The spindle carries an outdoor switch post and turns with it through 90°, in two tapered roller bearings 35 x 62 x 18 set back to back. Measured down from the underside of the post's 8 mm crank plate, which has a Ø45 centre hole, a fixed cap begins at 5 mm, its 45 mm lip seal runs at 10 mm, the bearings' inner rings lie at 17 to 35 and 75 to 93 mm, a loose spacer follows to 106 mm, and two M35 x 1.5 nuts, 8 mm high each, set the bearings' play and lock it. A conductor pulls 750 N about 760 mm above the upper bearing, in rain and frost; the spindle goes in from above through the fitted seal, and 1,500 are needed a year.

Bending at the upper bearing governs: 750 × 0.76 = 570 N·m on Ø35 makes 135 N/mm². S355 takes this comfortably.

All diameters are turned from one bar, with both bearing seats in one chucking so that they run true to each other. The upper seat is 35.01 mm, a light press. The lower one is 34.98 mm, because that inner ring must slide when the nuts set the play.

Above the upper bearing, a shoulder starts at Ø41.5 and widens to Ø45 over 4 mm. It stops the inner ring and eases the spindle through the seal. A Ø64 head, 4 mm thick, seats squarely under the crank and stays 1 mm clear of the cap. Its spigot fills only 3 mm of the plate's hole, and the recess above takes the weld.

The thread is 19 mm long. It runs 1 mm up into the spacer, so the nut can always tighten, and ends 2 mm below the second nut.

Spindle and crank are galvanised together, with all below the Ø64 head masked: zinc would spoil the seats and the thread, and its rough skin would wear the seal's lip. The bare Ø45 land is turned smooth for the lip and greased against rust.

The part in build123d (millimetres):

```python
"""Spindle."""

from build123d import *

WELD_PLAY = 0.3
SLIDE = 0.02  # play of a fit g6, which a hand pushes together
EDGE = 1
CONE_PRESS = 0.01
BEARING_BORE = 35
BEARING_W = 18
SEAL_LEAD_D, SEAL_LEAD_L = 41.5, 4  # the cone by which a shaft enters it against the lip, DIN 3760
THREAD_RELIEF = (32.7, 3)
HOUSING_Z = 1552
HOUSING_L = 90
BEARING_SINK = 7
UPPER_BEARING_Z = HOUSING_Z + HOUSING_L - BEARING_SINK - BEARING_W
CRANK_Z = 1652
SHOULDER_D, SPINDLE_HEAD, SPINDLE_SPIGOT = 45, (64, 4), (45, 3)  # across, high
SPINDLE_END_Z = 1528
SPINDLE_THREAD_L = 19


def half_section(*points):
    """Half the section of a turned piece, as (radius, z)."""
    with BuildSketch(Plane.XZ) as section:
        with BuildLine():
            Polyline(*points, close=True)
        make_face()
    return section.sketch


def steps_section(z, *steps, bore=0):
    """Half the section of a stepped shaft that starts at z; each step is (diameter, z of its end), and a cone has two diameters."""
    points = [(bore / 2, z)]
    for *ds, end in steps:
        points += [(ds[0] / 2, points[-1][1]), (ds[-1] / 2, end)]
    return half_section(*dict.fromkeys(points), (bore / 2, points[-1][1]))


def ends_of(builder, axis=Axis.Z):
    """The edges of the two end faces."""
    groups = builder.edges().group_by(axis)
    return groups[0] + groups[-1]


def spindle_steps():
    """Thread M35 x 1.5 and its relief; seats for bearings 32007 X, g6 for the lower cone, which the nut sets, and k5 for the upper one;
    lead-in and land for the seal; head and spigot. z = 0 is the crank plate's underside."""
    thread_end, (relief_d, relief_w) = SPINDLE_END_Z + SPINDLE_THREAD_L - CRANK_Z, THREAD_RELIEF
    sliding, tight, seat = BEARING_BORE - SLIDE, BEARING_BORE + CONE_PRESS, UPPER_BEARING_Z - CRANK_Z
    return ((BEARING_BORE, thread_end), (relief_d, thread_end + relief_w), (sliding, seat - EDGE), (sliding, tight, seat), (tight, seat + BEARING_W),
            (SEAL_LEAD_D, SHOULDER_D, seat + BEARING_W + SEAL_LEAD_L), (SHOULDER_D, -SPINDLE_HEAD[1]), (SPINDLE_HEAD[0], 0), (SPINDLE_SPIGOT[0] - WELD_PLAY, SPINDLE_SPIGOT[1]))


with BuildPart() as p:
    revolve(steps_section(SPINDLE_END_Z - CRANK_Z, *spindle_steps()), Axis.Z)
    chamfer(ends_of(p), EDGE)

result = p.part
```
